The moving handle of a ratcheting pipe cutter. Datum: its pivot pin, 5.9 mm; x toward the tail, y toward the fixed handle, z to the near side.

- Swing +30° (squeeze) to −16°; 17.8 mm between the cheeks at the pivot.
- Squeeze: 300 N at x = 140.
- Drive pawl, 12.4 mm wide, on a 4.9 mm pin at (17, 3): 2.9 kN.
- On the pivot inside the lever: a 4 mm pawl in the middle, with a 2.2 mm spring on its far side. From −8° on, push that pawl's heel at (4, −7).
- Spring legs: near (−11.5, −1.6), pushing up; far (−25, −8.4), to be lifted at once when going outward.
- Outward stop, near side: a flat from (−10, 16.7) to (−16.3, 18.4), 1.3 kN.
- Cheek edges at +30°: (6.7, −4.4), (12.8, 7.1), (22.7, 19.3).
- Latch 2.5 mm thick, folding inside, on a 4 mm pin at (164, −24.4), with a 0.5 mm spring washer on its far side.
- 50,000 a year; one moving core, one machining set-up.

Pawls and latch must sit inside the lever, so it becomes a channel, open toward the fixed handle. Die-cast A380 gives that shape, with all its small stops, in one piece. A single slide draws the channel, which has 1.2° of draft.

The grip is 22 mm wide. In front a curved shoulder steps it down to a 17 mm nose that fits between the cheeks; the curve follows their edges at full squeeze. The shoulder's 2.5 mm high face leans at least 2° toward the tail, going outward: upright, it would have no draft at all and would scrape as the die opens. At the pivot the walls thicken to about 6 mm near and 3.8 mm far, leaving room for pawl and spring.

The near wall runs on into a toe: its bump rides on one spring leg, and its top lands on the outward stop. The far wall ends in a lug under the other leg. The floor stops short of the pivot, so its end meets the pawl's heel after 8°.

Holes and the 3.3 mm latch slot are machined in one set-up. The weak place is the 1.8 mm wall beside the drive pawl, to be tested at 300 N.

The model, in build123d:

```python
"""Lever."""

from functools import cache
from itertools import accumulate, pairwise
from math import cos, dist, radians, sin, tan
from build123d import *

def polar(radius, angle, centre=(0, 0)):
    return centre[0] + radius * cos(radians(angle)), centre[1] + radius * sin(radians(angle))


PAWL_AT = (17, 3)
TAIL_AT = (164, -24.4)
DRAFT, CORE_DRAFT = 2, 1.2
LEVER_HALF, LEVER_CROWN, NOSE_HALF = 11, 1, 8.5
RIM = [(15.5, 11, 16.5, 9.5, 0), (21, 17.5, 22, 16, 0), (28, 19.5, 28, 18, 0), (41, 18, 40.5, 16.5, 0), (62, 13.5, 61.5, 12, 0),
       (88, 8, 87.5, 6.5, 0), (118, 0, 117.5, -1.5, 0), (145, -8, 144.5, -9.5, 0), (175.5, -13.5, 174.5, -15, 0)]
GRIP = [(180.5, -24, 178, -22.5, 1), (175, -29, 173.5, -25.5, 1.5), (165, -31, 164.5, -27, 1.5), (157, -30.1, 157.5, -25.5, 2),
        (150, -29.1, 151, -24, 2.5), (113.5, -18, 115.5, -12.5, 2.5), (92, -11.5, 93.5, -5.5, 2.5), (65, -5.5, 65.5, 0.5, 2.5),
        (41.5, -5, 41.5, 0, 2), (21, -6.5, 20.5, -3.5, 0.5), (0, -8.5, 0, -7.5, 0)]
NOSE = [GRIP[-1], (-6.5, 0, -5.5, 0, 0), (-1.5, 8.4, -1.3, 7.4, 0)]
LEVER = [RIM, [RIM[-1], GRIP[0]], GRIP, NOSE, [NOSE[-1], RIM[0]]]
SHOULDER = [(8.9, -9), (9, -2), (9.9, 1.9), (11.1, 4.55), (12.5, 7.2), (14.1, 9.75), (17.75, 14.55), (21.5, 18.5)]
SHOULDER_LEAN, SHOULDER_HEADING = 2.2, -15  # its face leans toward the tail, which leaves at least 2 degrees of draft all along the curve
TOE = [(17, 10.8, 0), (7, 9.6, 0), (-2, 13.5, 8), (-21, 13.1, 1), (-21, 8.7, 3), (-11.9, -2.7, 3), (-6.5, 1.2, 1), (0, -5, 0)]
LUG = [(17, 10.8, 0), (-5, 7.8, 5), (-11, -4, 6), (-25.3, -8.25, 1.5), (-25.3, -11.3, 1.5), (-8, -11.3, 10), (2, -6, 0)]
TOE_HALF = 8
LEVER_PULL, CHANNEL_HALF, CHANNEL_CROWN = 83, 6.8, 0.6
FLOOR = [(5.2, -5.5, 4.5, -4.8, 0), (12, -4.9, 12, -4.1, 0), (21, -3.7, 21, -2.9, 0), (41.5, -2, 41.5, -1.2, 0), (65, -2.3, 65, -1.5, 0),
         (92, -8.3, 92, -7.5, 0), (113.5, -14.8, 113.5, -14, 0), (150, -26.3, 150, -25.5, 0), (168, -29.3, 168.7, -28.5, 0)]
CLEAR = [(168.5, -35, 169.3, -34.2, 0), (186, -35, 185.2, -34.2, 0), (204, 50, 203.2, 49.2, 0),
         (-24, 50, -23.2, 49.2, 0), (-30, -13, -29.2, -12.2, 0), (3.8, -13, 3, -12.2, 0)]
CHANNEL = [FLOOR, *pairwise([FLOOR[-1], *CLEAR, FLOOR[0]])]
RIB = ((151, -14.5), 4, 8)
LATCH_PAD = (TAIL_AT, 9, 2.6)
PAWL_PAD = ((-6, 0), 64, 12.9)
TOE_PAD, LUG_PAD, PAD_DEPTH = ((-13.8, 8), 40, 4.9), ((-13.8, 8), 40, 9.6), 30  # near and far wall, 6 and 3.8 thick at the pivot
PAD_FLARE = 10  # these two pads run into the floor's end, and taper off into the thin walls beside the drive pawl
LATCH_SLOT, LATCH_SAW_D = 3.3, 63  # sawn between the latch's pads, to 5 mm under the tail pin
LATCH_SAW_PATH = [polar(LATCH_SAW_D / 2 + lift, LEVER_PULL, TAIL_AT) for lift in (15, -5)]
LEVER_HOLE, PAWL_HOLE = 6, 5
TAIL_PIN = 4


def leaning(at, height, pull, draft=CORE_DRAFT):
    """The plane at that height over a point, rising by a core's draft along the pull."""
    rise = tan(radians(draft))
    return Plane((*at, height), x_dir=(*polar(1, pull), rise), z_dir=(*polar(-rise, pull), 1))


def pillow(outline, half, crown, at=None, pull=None):
    """A cast shape: a drafted, rounded rim, a crown and a flat side, mirrored. A core widens from at along its pull."""

    def section(rim, top):
        height = rim * (half - crown) + crown * (1 - (1 - top) ** 2)
        edges = []
        for rows in outline:
            points = []
            for x, y, face_x, face_y, rounding in rows:
                inset = Vector(face_x - x, face_y - y)
                share = (rim * (half - crown) * tan(radians(DRAFT)) + rim ** 2 * rounding) / inset.length
                point = Vector(x, y) + inset * (share + top * (1 - share))
                rise = (point - at).dot(Vector(polar(1, pull))) * tan(radians(CORE_DRAFT)) if at else 0
                points.append(point + (0, 0, height * (1 + rise / half)))
            if len(rows) < 4:
                edges.append(Edge.make_line(*points) if len(rows) == 2 else Edge.make_three_point_arc(*points))
                continue
            steps = [0, *accumulate(dist(a[:2], b[:2]) for a, b in pairwise(rows))]
            curve = Edge.make_spline(points, parameters=steps)
            edges += [curve.trim(a, b) for a, b in pairwise([*points[:-2:4], points[-1]])]
        return Face(Wire(edges))

    with BuildPart() as shape:
        loft([section(k / 3, 0) for k in range(4)])
        loft([section(1, k / 2) for k in range(3)])
        mirror(about=Plane.XY)
    return shape.part


def blank(corners):
    """A flat outline with rounded corners."""
    with BuildSketch() as flat:
        Polygon(*[c[:2] for c in corners], align=None)
        for radius in sorted({c[2] for c in corners} - {0}):
            fillet([v for v in flat.vertices() if any(r == radius and dist((x, y, 0), v) < 1e-3 for x, y, r in corners)], radius)
    return flat.sketch


def nose_wall(corners):
    with BuildPart() as wall:
        with BuildSketch():
            add(blank(corners))
        extrude(amount=TOE_HALF, dir=(0, 0, 1), taper=DRAFT)
    return wall.part


@cache
def lever_outside():
    with BuildPart() as relief:
        with BuildSketch(Plane.XY.offset(NOSE_HALF)):
            with BuildLine():
                Spline(*SHOULDER)
                Polyline(SHOULDER[-1], (-12, SHOULDER[-1][1]), (-12, SHOULDER[0][1]), SHOULDER[0])
            make_face()
        extrude(amount=LEVER_HALF, dir=(*polar(tan(radians(SHOULDER_LEAN)), SHOULDER_HEADING), 1))
    with BuildPart() as lever:
        add(pillow(LEVER, LEVER_HALF, LEVER_CROWN))
        add([relief.part, relief.part.mirror(Plane.XY)], mode=Mode.SUBTRACT)
        add([nose_wall(TOE), nose_wall(LUG).mirror(Plane.XY)])
    return lever.part


def channel_pad(at, width, gap, flare=0):
    """A rib on the channel's near wall, from just above a point down to the floor."""
    with BuildPart() as pad:
        with BuildSketch(leaning(at, gap / 2, LEVER_PULL)):
            Polygon((width / 2, width / 2), (-PAD_DEPTH, width / 2 + 1), (-PAD_DEPTH, -width / 2 - 1), (width / 2, -width / 2), align=None)
        extrude(amount=LEVER_HALF, taper=-flare)
    return pad.part


@cache
def lever_hollow():
    pads = [channel_pad(*pad) for pad in (RIB, LATCH_PAD, PAWL_PAD)]
    with BuildPart() as hollow:
        add(pillow(CHANNEL, CHANNEL_HALF, CHANNEL_CROWN, (0, 0), LEVER_PULL))
        add(pads + [pad.mirror(Plane.XY) for pad in pads], mode=Mode.SUBTRACT)
        add([channel_pad(*TOE_PAD, PAD_FLARE), channel_pad(*LUG_PAD, PAD_FLARE).mirror(Plane.XY)], mode=Mode.SUBTRACT)
    return hollow.part


with BuildPart() as lever:
    add(lever_outside())
    add(lever_hollow(), mode=Mode.SUBTRACT)
    with BuildSketch():
        with Locations(LATCH_SAW_PATH[-1]):
            Circle(LATCH_SAW_D / 2)
    extrude(amount=LATCH_SLOT / 2, both=True, mode=Mode.SUBTRACT)
    Hole(LEVER_HOLE / 2)
    with Locations(PAWL_AT):
        Hole(PAWL_HOLE / 2)
    with Locations(TAIL_AT):
        Hole(TAIL_PIN / 2)

result = lever.part
```
